When power fails, a spring pushes a Ø4 hardened pin toward the axis of an arm joint, between the arms of a turning star. Your part guides that pin and carries the solenoid that draws it back. Three per robot, 300 a year.

Datums are the joint's axis and the plate you stand on. The star is Ø48 and 2 mm thick, its middle 10 mm above the plate. The plate has two M3 threads 26 mm apart, on a line that passes 27.5 mm from the axis. The solenoid, Ø19 × 20 mm, has two M2.5 threads, 7 mm either side of the pin. Its plunger has 0.15 mm of play a side. The solenoid's far end must stay within 54 mm of the axis.

The pin travels 2.5 mm. Stopping the arm puts 105 N sideways on its tip. No oil is allowed, because an optical disc runs close by.

The pin must slide dry and the solenoid should only pull, so the guide takes the side load. Brass C360 runs well against hardened steel without oil, reams cleanly and is not magnetic, so it draws no field from the solenoid.

The block is sawn from flat bar, 6 × 34 × 14 mm. Its inner face stands 0.5 mm outside the star. The pin then enters the star by 2 mm, and its load acts about 1.5 mm beyond the guide. Over 6 mm of Ø4 bore, the pressure at the mouth reaches about 24 MPa.

The solenoid's screws enter from the star's side, so their heads are sunk 2.7 mm. Pin bore and solenoid holes are made in one set-up, but that alone does not keep the plunger in line: the M2.5 screws have 0.2 mm of play a side in their 2.9 mm holes, more than the plunger has. So the solenoid is centred with the pin in its bore, and the pin must still spring out freely once the screws are tight. Two M3 screws pass down through the full height. The solenoid ends 50.5 mm from the axis.

The part in FreeCAD (millimetres):

```python
"""Large brake block. The brake's frame: z = 0 is the plate, x = 0 the block's inner face, 24.5 from the joint's axis, and x points away from that axis."""

import FreeCAD as App
import Part
from FreeCAD import Vector

CLEAR = {2: 2.4, 2.5: 2.9, 3: 3.4, 4: 4.5, 5: 5.5, 6: 6.6, 8: 9}
plate_top = 21
star = (30, 32)
pin_r = 2
solenoid_screw = (2.5, 6, 7)  # screws: thread, length, distance from the pin
brake_block = (6, 34, 14)
block_screw = (3, 20, 13)

thick, wide, high = brake_block


def block_screws():
    """In the brake's frame, on top of the block."""
    apart = block_screw[2]
    return [Vector(thick / 2, -apart, high), Vector(thick / 2, apart, high)]


def pin_axis():
    """In the brake's frame, at the block's inner face."""
    return Vector(0, 0, sum(star) / 2 - plate_top)


def block_holes():
    down, outward = Vector(0, 0, -1), Vector(1, 0, 0)
    holes = [Part.makeCylinder(CLEAR[block_screw[0]] / 2, high, p, down) for p in block_screws()]
    holes.append(Part.makeCylinder(pin_r, thick, pin_axis(), outward))
    d, _, apart = solenoid_screw
    for y in (-apart, apart):
        p = pin_axis() + Vector(0, y, 0)
        counterbore = Part.makeCylinder((2 * d + 0.2) / 2, d + 0.2, p, outward)
        holes.append(Part.makeCylinder(CLEAR[d] / 2, thick, p, outward).fuse(counterbore))
    return holes


block = Part.makeBox(thick, wide, high, Vector(0, -wide / 2, 0))
for hole in block_holes():
    block = block.cut(hole)

result = block.removeSplitter()
Part.show(result)
```
